The dial of a panel timer is pushed onto a plastic stem. A cap must close the hole in its hub and keep the dial from working its way off.

Measure from the end of the stem, on its axis.

- In front: a round recess in the dial, 11.4 mm across and 1.2 mm deep. Its floor is level with the stem's end and has a hole of about 8 mm. The cap should finish flush with the dial.
- In the stem: a slot of 4.4 x 2.6 mm, running 3.4 mm deep. It then opens into a cavity 6.1 mm across, where crush ribs leave 2.8 mm free across the slot's narrow way.
- A potentiometer shaft ends in that cavity, 4.8 mm deep.
- The cap goes on last, by a straight push from the front, without tools, and is not taken off again.
- A push of 80 N on the dial may land on the cap.
- It works at -10 to 55 °C. We need 200,000 a year.

The slot leads to an edge that can hold the cap, so it is a disc with two snap legs, injection moulded in acetal, which springs back after bending.

The disc is 10.4 mm across and 1.2 mm thick. It fills the recess's depth and overlaps the 8 mm hole by 1.2 mm all round, which keeps the dial on. A push on it goes into the end of the stem and the recess's floor.

Each leg is 2.4 mm wide and 0.8 to 0.9 mm thick. Its barb catches 0.35 mm behind the edge of the slot, with 0.2 mm of play so that it is sure to snap in. While it passes, the leg strains by about 1.5 x 0.9 x 0.35 / 3.6² = 3.6 %, which acetal stands for a single fitting. The catch faces are square, so a pull does not wedge them out.

The legs end 4.5 mm deep, 0.3 mm short of the potentiometer shaft.

CAD program (CadQuery, mm):

```python
"""Hub cap. The end of the stem is at z = 13.8, on the z axis; z points to the front."""

import cadquery as cq

LATCH_PLAY = 0.2  # behind a barb
DIAL_TOP = 15
CAP_D = 10.4
CAP_T = 1.2
LEG_W, LEG_T, LEG_SPAN, LEG_BARB, LEG_Z = 2.4, 0.8, 4.3, 0.4, 9.3  # the cap's two snap legs
SOCKET_TOP = 10.4

outer, root, catch = LEG_SPAN / 2, DIAL_TOP - CAP_T, SOCKET_TOP - LATCH_PLAY

cap = (
    cq.Workplane("XY", origin=(0, 0, root))
    .circle(CAP_D / 2)
    .extrude(CAP_T)
    .faces(">Z")
    .edges()
    .fillet(0.3)
)

# snap legs
leg = (
    cq.Workplane("YZ")
    .polyline([
        (outer - LEG_T - 0.1, root),
        (outer - LEG_T, LEG_Z),
        (outer - 0.1, LEG_Z),
        (outer + LEG_BARB, catch - 0.2),
        (outer + LEG_BARB, catch),
        (outer, catch),
        (outer, root),
    ])
    .close()
    .extrude(LEG_W / 2, both=True)
)

result = cap.union(leg).union(leg.mirror("XZ"))
```
